Three parts stack on the tool face of a small robot arm and must share one axis: the arm's flange, a camera plate and a gripper. All three have a round seat of 31.5 mm, and something has to line them up.

From the flange's face as datum, the flange's recess goes 6.2 mm back. The plate is 8 mm thick with its hole right through. The gripper's recess begins at 8 mm and is 4.2 deep. Four M6 screws clamp the stack and carry the load by friction; a separate 6 mm dowel stops it from turning. The faces must close fully. Colleges change grippers by hand, often, so it has to slip in and out without tools. The flange, plate and gripper are aluminium. Dry, indoors. One per arm, 200 a year.

One ring through all three seats lines them up in a single step. It is turned from 6061-T6, the same metal family as its seats, so the fit stays the same when the tool warms up.

The outside is 31.46 mm. In a 31.5 mm seat that leaves 0.04 mm of play: it slips in by hand, and each part lies within 0.02 mm of the ring's axis.

The seats add up to 6.2 + 8 + 4.2 = 18.4 mm. The ring is 18 long, so it never holds the faces apart. It still enters the shallow gripper seat by about 4 mm.

The screws carry the load, so a wall of 2.7 mm round a 26 mm bore is ample. Both outer edges have 0.5 mm chamfers, and the ring goes in either way round.

CAD program (CadQuery, mm):

```python
"""Centring ring. z = 0 is its end in the flange's recess, 6.1 mm behind the flange's face; z points to the gripper."""

import cadquery as cq

TOOL_RECESS = (31.5, 6.2)
LEAD_IN = 0.5
FIT = 0.04

CENTRING_RING = (TOOL_RECESS[0] - FIT, 26, 18)  # diameter, bore, length

d, bore, length = CENTRING_RING
result = (
    cq.Workplane("XY")
    .circle(d / 2)
    .extrude(length)
    .edges("%CIRCLE")
    .chamfer(LEAD_IN)
    .cut(cq.Workplane("XY").circle(bore / 2).extrude(length))
)
```
